A conveyor car in a laboratory instrument is pulled by a 3GT timing belt, 6 mm wide, and needs a lower jaw that grips the belt against the car without slipping at 59 N. The datum is the car's flat underside, level with the belt's smooth back, with x across the belt: the belt lies at x = 3.5 to 9.5 with its teeth down, 3 mm apart, and is 2.4 mm thick, 1.3 of it the back. The car has two M3 threads at x = -4.5, 12 mm apart along the belt; a fixed beam stands at x = 13, the belt's return run passes 14.6 mm below the datum, and 150 jaws are needed a year.

Friction alone would depend on how hard the screws are tightened, so the jaw holds the belt by its teeth. Seven whole grooves at 3 mm pitch share the pull: 59 / 7 = 8.4 N each, or 1.3 MPa on a tooth face 6 mm wide and 1.1 mm high.

The belt's back lies in a recess 1.3 mm deep, and the grooves go down to 2.4 mm. The belt is then flush with the jaw's top, which lets the jaw close flat on the car without the screws crushing the belt. This takes two more such grooves, centred on the jaw's ends, which makes nine at 3 mm pitch: the belt's next teeth lie 12 mm either side of the middle, right on those ends, and with only seven grooves half of each would stand on metal that is 1.1 mm too high. The sum above leaves these two half grooves out. Each groove is 2 mm wide with a round inner end, as a 2 mm cutter leaves it, and is open at the other end. The full width starts 0.5 mm before the belt's edge.

The jaw is milled from aluminium, 20 x 24 x 6 mm. It ends 2 mm from the beam and 8.6 mm above the return run. Two M3 screws, put in from below beside the belt, hold it.

The part in FreeCAD (millimetres):

```python
"""Belt clamp."""

import FreeCAD as App
import Part
from FreeCAD import Vector

CAR_T = 9
BELT_T = 2.4
CLAMP_T, CLAMP_L, JAW_W = 6, 24, 11
BELT_PITCH = 3
BELT_BACK = 1.3
TOOTH_W = 2
CLEARANCE = {2.2: 2.9, 2.9: 3.2, 3: 3.4, 4: 4.5, 5: 5.5, 6: 6.6}

CLAMP_SCREWS = [Vector(-CAR_T / 2, y, -CLAMP_T) for y in (-6, 6)]


def block(xs, ys, zs):
    return Part.makeBox(xs[1] - xs[0], ys[1] - ys[0], zs[1] - zs[0], Vector(xs[0], ys[0], zs[0]))


def tooth(y):
    r = TOOTH_W / 2
    x, end, z = 2 + r, JAW_W + 1, -BELT_T
    a, b = Vector(x, y + r, z), Vector(x, y - r, z)
    c, d = Vector(end, y - r, z), Vector(end, y + r, z)
    wire = Part.Wire([
        Part.Arc(a, Vector(x - r, y, z), b).toShape(),
        Part.LineSegment(b, c).toShape(),
        Part.LineSegment(c, d).toShape(),
        Part.LineSegment(d, a).toShape(),
    ])
    return Part.Face(wire).extrude(Vector(0, 0, BELT_T))


p = block((-CAR_T, JAW_W), (-CLAMP_L / 2, CLAMP_L / 2), (-CLAMP_T, 0))
p = p.cut(block((1, JAW_W), (-CLAMP_L / 2, CLAMP_L / 2), (-BELT_BACK, 0)))

# take the belt's teeth, the outer two half on the jaw's ends
teeth = CLAMP_L // BELT_PITCH + 1
for k in range(teeth):
    p = p.cut(tooth((k - (teeth - 1) / 2) * BELT_PITCH))

for place in CLAMP_SCREWS:
    p = p.cut(Part.makeCylinder(CLEARANCE[3] / 2, CLAMP_T, place))

result = p.removeSplitter()
Part.show(result)
```
